Please design the cross pin in the heel of a walking robot's foot. Two push rods, one on each side, tilt the foot through it. Take the middle of the heel post as datum. The post is aluminium, 18 mm wide, with a 10 mm hole straight through.

The rods' ball joints are centred 30 mm either side of the middle. Each ball is 15 mm across, 12 wide and bored 6, and an M6 × 20 screw from outside holds it against the pin's end. The eye round each ball is 20 across and must be free to tilt by 23 degrees. Each rod pushes or pulls with up to 850 N, square to the pin, and reverses at every step. The pin mustn't creep sideways or turn. It meets dust and the odd damp floor. The run is 100 a year.

Each rod loads the pin as a cantilever, and that decides the material. The ball's flat end is √(15² − 12²) = 9 mm across. A 9 mm pin seats it fully and stays out of the tilting eye's way.

The weakest place is 12 mm from the middle, where the M6 thread's hole begins. There the moment is 850 × 18 = 15,300 N mm on a 9 mm section bored 6, which gives about 270 MPa, reversing. Plain stainless steel would yield near that and aluminium would tire, so the pin is turned from 42CrMo4. A thin nickel coat keeps rust off.

The pin is 48 mm long, so the balls' inner faces land on its ends. The middle is 10.04 mm, a press fit in the post, with a taper that leads it in. A 12 mm collar stops against one side of the post and sets the pin central. Both threads are 12 deep, and the screws use 8 of that.

The part in build123d (millimetres):

```python
"""Heel pin."""

from build123d import *

PRESS = 0.02
ROD_OUT = 30
POST_HALF = 9
CUT = Mode.SUBTRACT


def bosses(points, d, start, end, plane=Plane.XY, mode=Mode.ADD):
    with Locations(*[plane.location * Pos(u, v, (start + end) / 2) for u, v in points]):
        Cylinder(d / 2, abs(end - start), mode=mode)


def holes(points, d, start, end, plane=Plane.XY):
    bosses(points, d, start, end, plane, CUT)


def turned(profile, plane=Plane.XY, mode=Mode.ADD):
    """Revolves a section of (diameter, height) about the plane's normal; a third number chamfers that corner."""
    spots, points = [Vector(p[0] / 2, 0, p[1]) for p in profile], []
    for k, (p, at) in enumerate(zip(profile, spots)):
        points += [at + (spots[(k + way) % len(spots)] - at).normalized() * p[2] for way in (-1, 1)] if len(p) > 2 else [at]
    revolve(plane * Face(Wire.make_polygon(points)), Axis(plane.origin, plane.z_dir), mode=mode)


CENTRE = [(0, 0)]
HEEL_END_B = 12

end = ROD_OUT - HEEL_END_B / 2
with BuildPart() as pin:
    turned([(0, -end), (9, -end), (9, -POST_HALF - 1), (10 + 2 * PRESS, -POST_HALF + 1), (10 + 2 * PRESS, POST_HALF), (12, POST_HALF), (12, POST_HALF + 1.5), (9, POST_HALF + 3), (9, end), (0, end)])
    holes(CENTRE, 6, -end, 12 - end)
    holes(CENTRE, 6, end - 12, end)

result = pin.part
```
